Hold-down for a battery pack in the dry, sealed box of a pool robot.

The pack weighs 200 g and measures 74 × 68 × 19 mm. Its four round cells lie side by side along the 68 mm, so its top is a row of crowns 18.3 mm apart, and "top face" means their level. It lies in a shallow frame that stops it sideways, on a foam pad that must stay squeezed from 3 to 2 mm. Take the middle of the pack's top face as origin.

1. Two posts stand on the 68 mm axis, 39 mm either side of the origin. Their tops are level with the pack's top and have cored holes for 2.9 mm thread-forming screws.
2. A cable runs over the clamp, 21 mm above the pack at its middle but only 9 mm at one post. The pack's own leads rise from its top face, the nearest 11 mm to one side of the 68 mm axis.
3. When the robot is set down hard, the pack pulls upward with 30 g, about 59 N, spread over its length.
4. The cells' sleeve must not be cut or dented.
5. The box can reach 60 °C in the sun.

One per robot, 20,000 a year.

The job is a short beam over the pack. It works in the dry and dark, so plain ABS will do, moulded with its ribs in one shot.

The strap is 88 mm long, 21 mm wide and 3 mm thick, with 3.3 mm holes 78 mm apart. The rounded corners have 4 mm radius. Need 4 sets the width: the crowns of the two middle cells lie 9.2 mm either side of the strap's middle. The long edges of a 16 mm strap would lie only 8 mm out, and both would press into the sleeve. At 21 mm, with the lower rim rounded to 0.5 mm, the flat underside reaches 10 mm out and rests on both crowns, and the strap clears the leads by 0.5 mm. The posts are level with the pack, so tightening the screws squeezes the pad by the set 1 mm and no more.

Two ribs, 1.8 mm thick and 3 mm high, run between the screws. With 59 N spread over 68 mm the moment is 59 × 11 = 650 N·mm, and the section modulus of 34 mm³ gives 19 MPa. The flat strap alone would see 21 MPa and bend almost three times as far. Under an even load even the ribbed strap would bow 1.35 mm at its middle, more than the pad's 1 mm squeeze, but the stiff cells can't follow that bow and bear near their ends, 5 mm from the screws. There the strap gives 29.5 N × 5² × (3 × 78 − 4 × 5) / (6 × 2200 MPa × 138 mm⁴) = 0.1 mm, so the pad stays squeezed. At 6 mm in all, the clamp passes 3 mm under the cable where that is lowest.

The part in build123d (millimetres):

```python
"""Battery clamp."""

import math
from build123d import *

DRAFT = 0.7
CLEAR = 3.3
SIDES = (1, -1)
PACK_AT = (-50, 232)
PACK = (74, 68, 19)
CLAMP = (21, 3)  # wide enough to rest on the crowns of the two middle cells
CLAMP_SCREWS = [(PACK_AT[0], PACK_AT[1] + s * (PACK[1] / 2 + 5)) for s in SIDES]


def slope(angle):
    return math.tan(math.radians(angle))


def pad(xs, ys, start, end, radius=0, angle=DRAFT, on=Plane.XY):
    """A block that spans xs and ys at height start and narrows by its draft on the way to end."""
    with BuildPart() as block:
        for z, less in ((start, 0), (end, abs(end - start) * slope(angle))):
            with BuildSketch(on.offset(z)):
                with Locations((sum(xs) / 2, sum(ys) / 2)):
                    width, length = abs(xs[1] - xs[0]) - 2 * less, abs(ys[1] - ys[0]) - 2 * less
                    RectangleRounded(width, length, radius - less) if radius else Rectangle(width, length)
        loft(ruled=True)
    return block.part


def around(middle, size):
    return middle - size / 2, middle + size / 2


reach = CLAMP_SCREWS[0][1] - PACK_AT[1]
with BuildPart() as clamp:
    with BuildSketch():
        RectangleRounded(CLAMP[0], 2 * reach + 10, 4)
        with Locations((0, reach), (0, -reach)):
            Circle(CLEAR / 2, mode=Mode.SUBTRACT)
    extrude(amount=CLAMP[1])
    fillet(clamp.faces().sort_by(Axis.Z)[0].outer_wire().edges(), 0.5)  # spares the cells' sleeve
    add([pad(around(s * (CLAMP[0] / 2 - 1.5), 1.8), (-reach, reach), CLAMP[1], 2 * CLAMP[1]) for s in SIDES])  # ribs

result = clamp.part
```
